Needed: 1,000 lugs a year, two for each plough. They take the rod end of the cylinder that swings the plough's main beam.

- The beam is a square steel tube, 150 mm high, with an 8 mm wall.
- The pin is upright, 39.7 mm in diameter for a 40 mm hole, with its axis 154 mm from the tube's side face.
- The lugs stand 46 mm apart, one on each side of the cylinder's eye.
- The cylinder pushes with 90 kN or pulls with 68 kN, at about 23° to the beam. Both lugs share this.
- The tube's thin wall mustn't be dented or torn by the lug's foot.
- It is used outdoors, on rough ground.

Most of the force runs along the beam: 90 kN x cos 23° = 83 kN. At 154 mm from the tube it tips the pair of lugs with 12.8 kNm, or 6.4 kNm each. The tube's 8 mm wall is the weak place, so the foot has to be long.

With a foot of 400 mm the tipping loads its ends with 6 x 6.4 kNm / 400² = 240 N/mm. Half the length would make that four times as much. The plate narrows from the foot to the eye as a triangle, since the moment falls toward the pin.

It is laser-cut from 20 mm S355 and welded on. The pin's 40 mm hole sees 45,000 / (40 x 20) = 56 MPa. A nose radius of 42 mm leaves at least 24 mm of steel round it. Both faces are alike, so one shape does for both sides.

The model, in CadQuery:

```python
"""Beam lug. The origin is on the pin's axis; the foot meets the tube's side face at y = -154.

WIDTH_LUG is the pin's place from the beam's main pivot, which lies on the tube's middle line.
"""

import cadquery as cq

BEAM = 150
THICK = 20
EYE_BORE = 40
WIDTH_LUG = (-515, 229)

thickness = THICK
corners = [(-200, BEAM / 2 - WIDTH_LUG[1]), (200, BEAM / 2 - WIDTH_LUG[1]), (0, 66)]

result = (
    cq.Workplane("XY")
    .polyline(corners)
    .close()
    .moveTo(0, 0)
    .circle(EYE_BORE / 2)
    .extrude(thickness / 2, both=True)
    .edges("|Z and >Y")
    .fillet(42)
)
```
